We need the member that stiffens the outer side of a hollow pallet fork and holds the outer ends of two 20 mm pivot pins. Measure x forward from the body wall's front face and z up from the floor.

- Pins: x 932, z 35 for the roller arm; x −42, z 88 for the bell crank.
- Fork deck: underside at z 79.
- Body wall: 10 thick, open below z 79 so that the member can pass through.
- A shelf lies above z 236 behind the wall.
- Chassis parts pass behind x −77, and the roller's axle head moves beyond x 1005.
- A 4 mm sensor lead crosses at x 830, z 61.

A push rod forces the pins apart with 17 kN, shared equally with an inner member. Keep 15 mm off the floor. Dusty hall, 80 a year.

One flat plate can join both pins, the deck and the wall, so I laser-cut it from 12 mm S355 and weld it in. The pin holes are reamed after welding, in line with the inner member.

The plate hangs from the deck at z 79 down to z 28. At the arm pin that edge would leave only 7 mm below the pin's centre, and the 20 mm hole would break out. A lobe down to z 18 leaves 7 mm of steel under the hole and still clears the floor.

Behind the wall the plate rises to z 226, which gives 147 mm of height for the weld that takes the fork's bending. It tapers to x −72, clear of the chassis.

The lead gets a 36 × 12 slot with round ends. There, 8.5 kN pulls on 468 mm², or 18 MPa.

The model, in CadQuery:

```python
"""Outer spine."""

import cadquery as cq

EDGE_BREAK = 0.3  # plates that a hand meets and that are too large for the tumbler are brushed by hand
FORK_TOP = 85
FORK_T = 6
DECK = FORK_TOP - FORK_T
FORK_LEAD = (33, 71)
WALL_T = 10
SPINE_T = 12
SPINE_LOW = 28
SPINE_X = (-72, 965)
ARM_PIVOT = (932, 35)
CRANK_PIVOT = (-42, 88)
ARM_BOSS_R = 17
PIVOT_D = 20
SHELF_Z = 236
SPINE_SLOT_X, SPINE_SLOT = 830, (36, 12)


def outline(*corners):
    """A plate inside these corners (x, z) or (x, z, radius)."""
    plate = (
        cq.Workplane("XZ")
        .polyline([corner[:2] for corner in corners])
        .close()
        .extrude(SPINE_T / 2, both=True)
    )
    for corner in corners:
        if len(corner) == 3:
            x, z, r = corner
            plate = plate.edges(cq.selectors.NearestToPointSelector((x, 0, z))).fillet(r)
    return plate


def spine(*behind_the_wall):
    """A stiffener that runs under the fork's deck and carries both pivots of the linkage. It is welded from the side away from them."""
    x, low = ARM_PIVOT[0], ARM_PIVOT[1] - ARM_BOSS_R
    lobe = [(x - 50, SPINE_LOW, 30), (x - 20, low, 20), (SPINE_X[1], low, 18)]
    slot = (
        cq.Workplane("XZ")
        .center(SPINE_SLOT_X, FORK_LEAD[1] - 10)
        .slot2D(*SPINE_SLOT)
        .extrude(SPINE_T / 2, both=True)
    )
    pivots = (
        cq.Workplane("XZ")
        .pushPoints([ARM_PIVOT, CRANK_PIVOT])
        .circle(PIVOT_D / 2)
        .extrude(SPINE_T / 2, both=True)
    )
    # the pivot holes keep sharp edges, so they come after the edge break
    return (
        outline((SPINE_X[0], SPINE_LOW, 10), *lobe, (SPINE_X[1], DECK), (-WALL_T, DECK), *behind_the_wall)
        .cut(slot)
        .faces("|Y")
        .edges()
        .chamfer(EDGE_BREAK)
        .cut(pivots)
    )


result = spine((-WALL_T, SHELF_Z - 10), (-WALL_T - 14, SHELF_Z - 10, 6), (SPINE_X[0], 120, 30))
```
